The motor of our sharpener swings on an 8 mm steel rod that runs across the housing. We need the rod's left-hand anchorage, on the inside of the left wall.

The wall is 2 mm steel with an 8.2 mm hole on the rod's axis. The other side of that wall is wet, and no water may come through. The rod is put in from the far side of the machine and turned with a screwdriver. Its end is an M6 thread, 10 mm long with its relief, behind a shoulder on the 8 mm diameter. The motor cradle's bush turns on the rod with its flange 30 mm from the wall's inner face, and the anchorage must keep that bush from working out. The bush loads the rod with about 100 N sideways. One per machine: 4,000 a year.

A blind turned boss anchors the rod and stops the wall's hole at once. It is S235, which welds to the wall, and is 12 mm in diameter.

An 8 mm pilot, 1.5 mm long, sits in the wall's hole and centres the boss for welding. It has 0.2 mm of play there, so the weld must run all round the boss to keep the water out. The body is 29.5 mm long, so its end stands 0.5 mm from the bush's flange and keeps the bush in. From that end an 8.1 mm bore, 10 mm deep, holds the rod sideways, so the thread only has to pull the shoulder tight. The M6 thread runs on to 22 mm and its drill to 25 mm, which leaves 4.5 mm of solid metal plus the pilot against water. At the wall, 100 N x 32.5 mm on a 170 mm³ section is 19 MPa.

The model, in OpenSCAD:

```openscad
// Pivot boss.

$fn = 96;

PIVOT_D = 8;
BOSS_D = 12;
BOSS_L = 29.5;
BOSS_PILOT = 1.5;
BOSS_BORE = 8.1;
BOSS_BORE_L = 10;
BOSS_TAP = 22;
BOSS_DRILL = 25;

eps = 0.01;

// blind hole down from the top face
module hole(d, depth) {
    translate([0, 0, BOSS_L - depth])
        cylinder(d = d, h = depth + eps);
}

module boss() {
    difference() {
        union() {
            cylinder(d = BOSS_D, h = BOSS_L);
            translate([0, 0, -BOSS_PILOT])
                cylinder(d = PIVOT_D, h = BOSS_PILOT + eps);
        }
        hole(BOSS_BORE, BOSS_BORE_L);
        hole(6, BOSS_TAP);  // M6
        hole(5, BOSS_DRILL);
    }
}

boss();
```
